An electrode holder slides down a stand rod toward a glass beaker. Something on the rod must stop it just before the electrode touches the beaker's floor. The user sets that height by hand, without tools, and it has to stay there.

- Rod: 10 mm, smooth stainless steel, upright.
- The holder lands on the stop with a round boss, 14.2 mm across and 3 mm high. Its body above the boss is wider.
- A knurled thumb screw is available: M4 × 8, with a head 10 mm across and 5 mm thick.
- The beaker's rim comes to 33 mm from the rod's axis; keep everything within 30 mm.

Design for a hand that leans on the holder with 50 N. Reagent will run down the rod. Make 2,000 a year.

A ring clamped by the thumb screw meets this. I turn it from stainless 303, since reagent runs over it and a thread that is used daily should be in metal.

The bore of 10.1 mm slides freely on the rod. With 18 mm outside, the wall is just under 4 mm, which gives the M4 thread five full turns. The top face is also wider than the holder's 14.2 mm boss.

Fingers put about 0.2 N·m on a 10 mm head. That presses with 0.2 / (0.2 × 0.004) = 250 N. The rod is gripped at the screw and at the bore opposite, so the ring holds 2 × 0.15 × 250 = 75 N, against the 50 asked.

The ring is 15 mm high with the thread at mid-height. The screw's head then stays 2.5 mm below the top face and cannot foul the holder. Screw included, it reaches 18 mm from the axis. All turned edges are chamfered by 0.5 mm, to spare fingers and rod.

The part in build123d (millimetres):

```python
"""Stop collar."""

import math
from build123d import *

DRAFT = 0.6  # degrees, on deep walls
EDGE = 0.3  # broken edge of turned pieces
STAND_D = 10
COLLAR_D = 18
COLLAR_H = 15
UP = (Align.CENTER, Align.CENTER, Align.MIN)
CUT = Mode.SUBTRACT


def tan(degrees):
    return math.tan(math.radians(degrees))


def polygon(points, plane=Plane.XY, r=0):
    area = sum(a[0] * b[1] - a[1] * b[0] for a, b in zip(points, points[1:] + points[:1]))
    with BuildSketch(plane) as sketch:
        Polygon(*(points if area > 0 else points[::-1]), align=None)
        if r:
            fillet(sketch.vertices(), r)
    return sketch.sketch


def half_section(points):
    """A round piece's section from its diameters and heights."""
    return polygon([(d / 2, z) for d, z in points], Plane.XZ)


def broken(points, edge=EDGE):
    """The same section with its square outside corners chamfered. It runs outward along the bottom, then up."""
    out = []
    for (d0, z0), (d, z), (d1, z1) in zip(points[-1:] + points, points, points[1:] + points[:1]):
        before, after = Vector((d - d0) / 2, z - z0), Vector((d1 - d) / 2, z1 - z)
        if d and before.cross(after).Z > 0.99 * before.length * after.length and min(before.length, after.length) > 2.2 * edge:
            out += [(round(d + 2 * way.X, 3), round(z + way.Y, 3)) for way in (-before.normalized() * edge, after.normalized() * edge)]
        else:
            out.append((d, z))
    return out


def pegs(points, d, z0, z1, draft=DRAFT, mode=Mode.ADD):
    """Round bosses or cored holes, d across at z0 and narrowing toward z1."""
    end = d - 2 * abs(z1 - z0) * tan(draft)
    with Locations(*[(x, y, min(z0, z1)) for x, y in points]):
        if draft:
            Cone(*((d / 2, end / 2) if z1 > z0 else (end / 2, d / 2)), abs(z1 - z0), align=UP, mode=mode)
        else:
            Cylinder(d / 2, abs(z1 - z0), align=UP, mode=mode)


def holes(points, d, z0, z1):
    pegs(points, d, z0, z1, 0, CUT)


def solid_section(*steps):
    """From (diameter, top) of each step of a solid piece, rising from z = 0."""
    points, z = [(0, 0)], 0
    for d, top in steps:
        points += [(d, z), (d, top)]
        z = top
    return points + [(0, z)]


def bored_section(outside, inside):
    return solid_section(*outside)[1:-1] + solid_section(*inside)[-2:0:-1]


STOP_COLLAR = broken(bored_section([(COLLAR_D, COLLAR_H)], [(STAND_D + 0.1, COLLAR_H)]), 0.5)

with BuildPart() as collar:
    revolve(half_section(STOP_COLLAR), Axis.Z)
    with Locations(Pos(0, 0, COLLAR_H / 2) * Rot(0, 90, 0)):
        holes([(0, 0)], 4, 0, COLLAR_D)  # M4

result = collar.part
```
